At the front of a small stepper's stator, the copper wire must turn round eight steel poles without touching iron. This part lies between them. Heights are outward from the stack's end face, angles from one pole.

Requirements:
- Stack: bore 21 mm; pole necks 3 wide; slots from radius 11.6 to 15.9, with a 0.13 coating.
- Each coil: 0.3 mm wire in four layers, 1.24 deep in all and 3.1 long radially, wound under tension.
- A needle passes between poles through 1.4 mm throats.
- Front cap: bore narrowing to 33.5 mm, inner face at 2.5. Its screw pads, 4.1 mm across at the tip and widening at 45°, stand at radius 13.5, at 22.5° and 202.5°, and reach down to 1.3. They run out to the cap's wall, and from each a sleeved screw, 2.3 thick, passes down the slot. The cap's two lugs, at 112.5° and 292.5°, are 3 wide at their tips, 0.3 above the stack, and widen by 3° a side toward the cap. They start at radius 15.9 and take their angle from this part.
- 100,000 a year, at up to 110 °C.

Wire tension and 110 °C ask for a stiff plastic that keeps its shape when hot. PPS with 40% glass does, and it fills the 0.8 mm end plate in an ordinary two-part mould.

The plate follows the poles, and its edges under each coil are rounded to 0.55 mm, so the wire is not bent sharply. Flanges at both ends of each coil stand 2 mm above the stack. With 0.8 of plate and four layers of wire, they reach past the middle of the outermost turn. The inner ones are separate tabs, 4.4 mm wide, so the needle's throats stay open.

Eight lips, 5.5 mm wide and 0.85 thick, enter the slots by 1.5 mm and centre the part. They lie at the slot bottoms, away from the winding. There they don't fix its angle: the steel behind them is almost square to the radius, so the bare part can turn about 2.4° either way, and up to 0.5 mm of coated pole edge would then stand out under the wire. So the winding fixture's designer is asked for two keys, 3.3 mm wide and set midway between poles, that hold the part by its notches until the coils grip it. They leave it about 0.2° of turn either way, or 0.05 mm at the wire, and the plate overhangs each coated pole by 0.1.

Two notches, 3.4 mm wide, guide the cap's lugs with 0.2 a side at the lugs' tips and 0.11 at the flange's top, where the lugs are wider. The lips bridge them on the inside, so the ring isn't cut through. Above the plate, the outer flange is open where the screw pads come down.

CAD program (CadQuery, mm):

```python
"""Front insulator. Origin in the stack's end face, with a pole on +x."""

import math
import cadquery as cq

TIE_PITCH = 27
KEY_W = 3  # the lug that clocks a cap in a notch of the insulator
POLES = 8
POLE_HALF = 180 / POLES
NECK_W = 3
SHOE_BACK = 11.6  # from the axis, along a slot
YOKE_FLAT = 15.8  # from the axis, along a pole
SLOT_BOTTOM = 15.9  # from the axis, along a slot
THROAT_W = 1.4  # the winding needle passes here
SLOT_COAT = 0.13
SLOT_PLAY = 0.1  # between this coat and the insulators' lips, or the wire
PLATE_T = 0.8
PLATE_D = 33.2
PLATE_FLAT = 16.45  # from the axis, along a pole
PLATE_BORE = 21.2
PLATE_EDGE_R = 0.55  # under a coil
LIP_W, LIP_T, LIP_H = 5.5, 0.85, 1.5  # seats the insulator in each slot
FLANGE_H = 2
GAP_W = 5.8  # in the outer flange, for the cap's screw pads
NOTCH_W = KEY_W + 0.4
INNER_FLANGE_W, INNER_FLANGE_T = 4.4, 0.8
INSET = SLOT_COAT + SLOT_PLAY
WINDOW_W = NECK_W + 2 * INSET
WINDOW_OUT = YOKE_FLAT - INSET
WINDOW_IN = (SHOE_BACK + INSET - WINDOW_W / 2 * math.sin(math.radians(POLE_HALF))) / math.cos(math.radians(POLE_HALF))
POLE_ANGLES = [POLE_HALF + k * 360 / POLES for k in range(POLES)]
TIE_SPOTS = [(-TIE_PITCH / 2, 0), (TIE_PITCH / 2, 0)]


def turned(x, y, degrees):
    """The point (x, y), turned about the origin."""
    a = math.radians(degrees)
    return x * math.cos(a) - y * math.sin(a), x * math.sin(a) + y * math.cos(a)


def slot_corners(inset=0):
    """The winding slot that lies on +x, drawn in by inset: shoe backs, necks, yoke flats and bottom."""
    sin, cos = math.sin(math.radians(POLE_HALF)), math.cos(math.radians(POLE_HALF))
    side, flat = NECK_W / 2 + inset, YOKE_FLAT - inset
    along_pole = [((SHOE_BACK + inset - side * sin) / cos, side), (flat, side), (flat, (SLOT_BOTTOM - inset - flat * cos) / sin)]
    lower = [turned(u, v, -POLE_HALF) for u, v in along_pole]
    return lower + [(x, -y) for x, y in reversed(lower)]


def plate_blank(height):
    corner = PLATE_FLAT / math.cos(math.radians(POLE_HALF))
    octagon = (
        cq.Workplane("XY")
        .polyline([turned(corner, 0, a) for a in POLE_ANGLES])
        .close()
        .extrude(height)
    )
    return cq.Workplane("XY").circle(PLATE_D / 2).extrude(height).intersect(octagon)


# End plate
insulator = plate_blank(PLATE_T).cut(cq.Workplane("XY").circle(PLATE_BORE / 2).extrude(PLATE_T))

# Flanges at both ends of each coil
flange_inside = (
    cq.Workplane("XY")
    .polyline([turned(x, y, a) for a in POLE_ANGLES for x, y in slot_corners(INSET)[2:4]])
    .close()
    .extrude(FLANGE_H)
)
inner_flanges = (
    cq.Workplane("XY")
    .polarArray(WINDOW_IN - INNER_FLANGE_T / 2, 0, 360, POLES)
    .rect(INNER_FLANGE_T, INNER_FLANGE_W)
    .extrude(FLANGE_H)
)
insulator = insulator.union(plate_blank(FLANGE_H).cut(flange_inside)).union(inner_flanges)

# Windows and throats
for angle in POLE_ANGLES:
    window = (
        cq.Workplane("XY")
        .polyline([turned(x, y, angle) for x, y in slot_corners(INSET)])
        .close()
        .extrude(FLANGE_H)
    )
    insulator = insulator.cut(window)
throats = (
    cq.Workplane("XY")
    .polarArray(SHOE_BACK, POLE_HALF, 360, POLES)
    .rect(3, THROAT_W)
    .extrude(FLANGE_H)
)
insulator = insulator.cut(throats)

# Round edges under each coil
bar = cq.Workplane("XY").box(WINDOW_OUT - WINDOW_IN, WINDOW_W, PLATE_T, centered=(False, True, False)).translate((WINDOW_IN, 0, 0))
edge_waste = bar.cut(bar.edges("|X and >Z").fillet(PLATE_EDGE_R))
for pole in (a - POLE_HALF for a in POLE_ANGLES):
    insulator = insulator.cut(edge_waste.rotate((0, 0, 0), (0, 0, 1), pole))

# Notches for the caps' keys, and for the winding fixture's
notches = (
    cq.Workplane("XY")
    .polarArray(PLATE_D / 2, POLE_HALF + 90, 360, len(TIE_SPOTS))
    .rect(NOTCH_W, NOTCH_W)
    .extrude(FLANGE_H)
)
insulator = insulator.cut(notches)

# Lips that enter the slots, and bridge the notches
lips = (
    cq.Workplane("XY")
    .workplane(offset=-LIP_H)
    .polarArray(SLOT_BOTTOM - INSET - LIP_T / 2, POLE_HALF, 360, POLES)
    .rect(LIP_T, LIP_W)
    .extrude(LIP_H + FLANGE_H)
)
insulator = insulator.union(lips)

# Gaps for the cap's screw pads
gaps = (
    cq.Workplane("XY")
    .workplane(offset=PLATE_T)
    .polarArray(PLATE_D / 2, POLE_HALF, 360, len(TIE_SPOTS))
    .rect(GAP_W, GAP_W)
    .extrude(FLANGE_H)
)
insulator = insulator.cut(gaps)

result = insulator
```
